Design the repeating link of a light outdoor chain for hanging bird feeders. Nineteen identical links make one chain, and we need 1,900,000 a year, joined by machine with no hand work.

Take the point where the link above bears as the datum. The link below bears 16 mm further along the line of pull. Every link is to hang in the same attitude, so that the machine repeats one cycle. Neighbours must swing freely and never part, even when slack.

At each end of the chain a hook of 2.0 mm round wire passes through the last link. Whatever the hook bears on has to go in through the hook's 1.6 mm gap, which springs open by up to half a millimetre when pushed by hand, and must not slip back out.

The pull is 67 N at rest, and 100 N must leave no set. Rain, frost and rubbing at the joints go on all year.

If all links hang alike and still meet squarely, the two ends of each must stand a quarter turn apart. So one wire forms two eyes in crossed planes, joined by a waist bent at 9 mm radius.

I leave the eyes unwelded, as two welds a link would cost more than the load justifies. They must then resist uncurling. With a 3.3 mm centre-line radius, 100 N gives 330 N mm, or about 575 MPa on the inside of 2.0 mm wire. Cold-drawn S355 with at least 600 MPa yield holds that and is still ductile enough to wind to a 2.3 mm inside radius. The same wire is too thick to slip back through the hook's gap.

Each eye is 4.6 mm wide inside, so a 2.0 mm wire moves freely in it. The tails end 0.65 mm and 0.4 mm from the wire beside them, which leaves room for springback but none for a neighbour to escape.

Zinc and black paint go on after winding, so the tools can't mark them.

The model, in FreeCAD:

```python
"""Link. The origin is midway between the two bearing points; the brief's datum, in the rear eye, is at X = -8."""

from math import acos, asin, cos, pi, radians, sin, sqrt, tan
import FreeCAD as App
import Part
from FreeCAD import Vector

WIRE = 2.0
PITCH = 16.0
EYE_R = 3.3  # all radii are those of the wire's centre line
WAIST_R = 9.0
REAR_WRAP, REAR_TAIL = 255, 2.5  # this tail ends 0.65 short of the shank, room for tool and springback
FRONT_WRAP, FRONT_TAIL = 238, 4.2  # this tail ends 0.4 beside the waist
EYE_AT = (PITCH + WIRE) / 2 - EYE_R
LINK_SLANT = asin(EYE_R / EYE_AT)
WAIST_BEND = acos(cos(LINK_SLANT) ** 2)
WAIST_LEG = WAIST_R * tan(WAIST_BEND / 2)


def bow(wrap, tail):
    """Points of a shank, its bow and its straight tail, from the waist outwards."""

    def on_eye(turn):
        angle = pi / 2 + LINK_SLANT - radians(turn)
        return EYE_AT + EYE_R * cos(angle), EYE_R * sin(angle)

    waist_end = (WAIST_LEG * cos(LINK_SLANT), WAIST_LEG * sin(LINK_SLANT))
    x, y = on_eye(wrap)
    way = LINK_SLANT - radians(wrap)
    tip = (x + tail * cos(way), y + tail * sin(way))
    return [waist_end, on_eye(0), on_eye(wrap / 2), (x, y), tip]


# the rear eye lies in XY, the front eye in XZ
rear = [Vector(-x, -y, 0) for x, y in bow(REAR_WRAP, REAR_TAIL)]
front = [Vector(x, 0, y) for x, y in bow(FRONT_WRAP, FRONT_TAIL)]

# the shanks' lines cross at the origin; the waist passes it at this distance
waist_off = WAIST_R / cos(WAIST_BEND / 2) - WAIST_R
waist_mid = Vector(0, -waist_off / sqrt(2), waist_off / sqrt(2))

path = Part.Wire(
    [
        Part.LineSegment(rear[4], rear[3]).toShape(),
        Part.Arc(rear[3], rear[2], rear[1]).toShape(),
        Part.LineSegment(rear[1], rear[0]).toShape(),
        Part.Arc(rear[0], waist_mid, front[0]).toShape(),
        Part.LineSegment(front[0], front[1]).toShape(),
        Part.Arc(front[1], front[2], front[3]).toShape(),
        Part.LineSegment(front[3], front[4]).toShape(),
    ]
)

profile = Part.Wire([Part.Circle(rear[4], rear[3] - rear[4], WIRE / 2).toShape()])
result = path.makePipeShell([profile], True, False)
Part.show(result)
```
